A floor vehicle measures its travel with two small unpowered wheels on sprung arms. Design the body of such a wheel, between shaft and tread.

- Tread: a polyurethane ring 24 wide, 150 outside and 138 inside, bonded on.
- Shaft: 14 mm g6 end with an 18 mm shoulder at the wheel's inner face. It ends 0.5 short of the outer face, with an M6 thread and an 18 mm washer that clamps the wheel.
- Load: 45 N on the floor, up to 75 N with the arm fully raised.
- Speed: 1.6 m/s, about 200 rpm.
- The vehicle must halt within 15 mm, so the rolling radius must stay constant round the wheel.
- The wheel must follow floor joints under its light spring.
- Dry hall floor with some dust.
- 40 a year.

True running decides the process. I turn rim and bore in one chucking, so that the tread sits concentric with the shaft, and anodise the disc afterwards with the bore plugged. The bore is H7 for the shaft's g6, and a 10 µm coat would close it by about 10 µm, more than the least play of 6 µm.

The material is aluminium 6061-T6, because a light wheel follows the floor better under 45 N. The disc is plain: 138 mm across, 24 mm wide, with a 14 mm bore. As it is wider than the shaft's end by 0.5 mm, the screw and washer press it against the shoulder and not against the shaft.

Six 24 mm holes on an 80 mm circle take out about 0.18 kg and leave 0.78 kg. They keep 16 mm of metal between each other, 17 mm to the rim and 21 mm to the bore, far more than 75 N needs. The full width at the rim gives the tread its whole bonding face.

CAD program (CadQuery, mm):

```python
"""Measuring disc.

z runs outward along the shaft from the middle of the arm's thickness; the disc's inner face lies at z = 22.
"""

import cadquery as cq

MEASURE_X = 511
MEASURE_W = 24
MEASURE_RIM = 138
ARM_X = 477
WHEEL_AT = MEASURE_X - ARM_X - MEASURE_W / 2
DISC_BORE = 14

disc = (
    cq.Workplane("XY", origin=(0, 0, WHEEL_AT))
    .circle(MEASURE_RIM / 2)
    .circle(DISC_BORE / 2)
    .extrude(MEASURE_W)
    .edges("%CIRCLE")
    .chamfer(0.5)
    .faces(">Z")
    .workplane(origin=(0, 0, 0))
    .polarArray(80 / 2, 0, 360, 6)
    .hole(24)
)

result = disc
```
